Three tines and three levers make up one jaw of a log grapple. A single cross member has to join them and carry the levers' twist to the tines.

Plates threaded on it, from the jaw's mid-plane: outer tines from 179 to 195 mm on each side; a 16 mm middle tine at 0; 16 mm levers centred at -99, -29 and +99 mm. Their holes can be cut to suit, but the member may be no more than 60 mm across, and may stand out no more than 12 mm beyond the outer tines.

The lever at -29 mm twists it with 5.3 kN m at every grip, and with 11 kN m when the jaw jams. Plates of 10 mm, welded along it, form a box that shares this. Nothing may stay bent. All plates are welded on. It works outdoors; 200 a year.

Twist asks for a round tube, and a round also lets every plate be threaded on and turned to its angle before welding. I take hollow bar of 54 mm with a 12.5 mm wall and saw it to 400 mm, so that 5 mm stands out beyond each outer tine for a fillet weld. The mouths have a 4 mm chamfer.

Its twisting section is 28.3 cm³. If all the twist ran one way through the tube alone, a grip would give 5.3 kN m / 28.3 cm³ = 187 MPa of shear, but a jam 388 MPa. That is too much, so the tube relies on the welded box. With it, I estimate 443 MPa at the worst weld toe in a jam.

That settles the grade: a weldable structural steel like S355, but ordered as E470 hollow bar with 470 MPa of yield. The margin is small, and the first jaw should be tested in a jam.

The part in CadQuery (millimetres):

```python
"""Wide tube."""

import cadquery as cq

THICK = 16
WIDE_Y = 179
TUBE_D, TUBE_WALL, TUBE_PROUD, TUBE_MOUTH = 54, 12.5, 5, 4
WIDE_TUBE = 2 * (WIDE_Y + THICK + TUBE_PROUD)
outer = TUBE_D
inner = TUBE_D - 2 * TUBE_WALL
start = -WIDE_TUBE / 2
end = WIDE_TUBE / 2
mouth = TUBE_MOUTH

result = (
    cq.Workplane("XY")
    .workplane(offset=start)
    .circle(outer / 2)
    .circle(inner / 2)
    .extrude(end - start)
    .edges("%CIRCLE")
    .edges(cq.selectors.RadiusNthSelector(0))
    .chamfer(mouth)
)
```
